The round hatch lid is 10 mm polyethylene, 204 mm across, and by itself it bows between hinge and latch until the seal leaks. Design what keeps it flat and carries the latch.

Datum is the lid's centre on its underside, x toward the hinge. The latch's brass bush, 14.04 mm in diameter, has its axis at x -73 and is to sit firmly in your part. Its 17.8 mm head lies above your part, in an 18 mm hole in the lid. The latch's cam sweeps 8 mm below the lid. The frame's bore round your part is 180 mm. The lid has six pilot holes for 3.5 mm tapping screws on a circle of 158 mm, the first 30° from x.

A 6 mm sponge cord on a 190 mm circle, pressed by 2 mm, pushes the lid up. The lid gets some 40 K hotter in the sun than when assembled. Damp salt air. 120 a year.

The lid needs a stiff, light backing that salt air doesn't eat: anodised aluminium, 6 mm thick, which leaves 2 mm above the cam. It's laser-cut to 174 mm across, 3 mm clear of the frame's bore all round.

The latch pulls at one edge, so the metal belongs there. A half-round window of 65 mm radius lightens the hinge side and stops at x -10. That leaves a broad beam across the latch and a 22 mm rim round the rest. The window's corners are rounded by 10 mm.

The bush's seat is reamed to 14 mm, so the bush is pressed in with 0.04 mm of interference. Reaming bares the aluminium, and brass corrodes it wherever salt damp reaches both. So the bush goes in with retaining compound, which fills the joint but doesn't set in open air. What squeezes out is wiped off, and a thin coat of epoxy varnish over the joint's edges, above and below, keeps the damp out.

Polyethylene grows far more than aluminium. The lid also fits closely round the bush, so it grows from there. At the farthest screws, 147 mm away, 40 K makes a difference of about 147 × 40 × 0.00013 = 0.76 mm, of which the bush's play takes 0.1 mm. The screw holes are 5 mm for 3.5 mm screws, which gives 0.75 mm each way, so the lid can slide instead of buckling.

The model, in CadQuery:

```python
"""Round stiffener. z = 0 is its own underside; the lid's underside, the brief's datum, lies at z = 6."""

import math
import cadquery as cq

ROUND = dict(r=125, bore=35)
STIFFENER_T, STIFFENER_PLAY, STIFFENER_RIM, STIFFENER_WINDOW_X, STIFFENER_R = 6, 3, 22, -10, 10
STIFFENER_SCREWS = 6
STIFFENER_SCREW_IN = 8
STIFFENER_HOLE = 5
LATCH_X = -73
BUSH_D = 14


def stiffener_window(hatch):
    """It leaves a broad beam across the latch."""
    r = hatch["r"] - (hatch["bore"] + STIFFENER_PLAY + STIFFENER_RIM)
    y = math.sqrt(r**2 - STIFFENER_WINDOW_X**2)
    return (
        cq.Workplane("XY")
        .moveTo(STIFFENER_WINDOW_X, -y)
        .threePointArc((r, 0), (STIFFENER_WINDOW_X, y))
        .close()
        .extrude(STIFFENER_T)
        .edges("|Z")
        .fillet(STIFFENER_R)
    )


hatch = ROUND
stiffener_r = hatch["r"] - hatch["bore"] - STIFFENER_PLAY

result = (
    cq.Workplane("XY")
    .circle(stiffener_r)
    .extrude(STIFFENER_T)
    .cut(stiffener_window(hatch))
    .faces(">Z")
    .workplane(origin=(0, 0, 0))
    .tag("top")
    .pushPoints([(LATCH_X, 0)])
    .hole(BUSH_D)
    .workplaneFromTagged("top")
    .polarArray(stiffener_r - STIFFENER_SCREW_IN, 180 / STIFFENER_SCREWS, 360, STIFFENER_SCREWS)
    .hole(STIFFENER_HOLE)
)
```
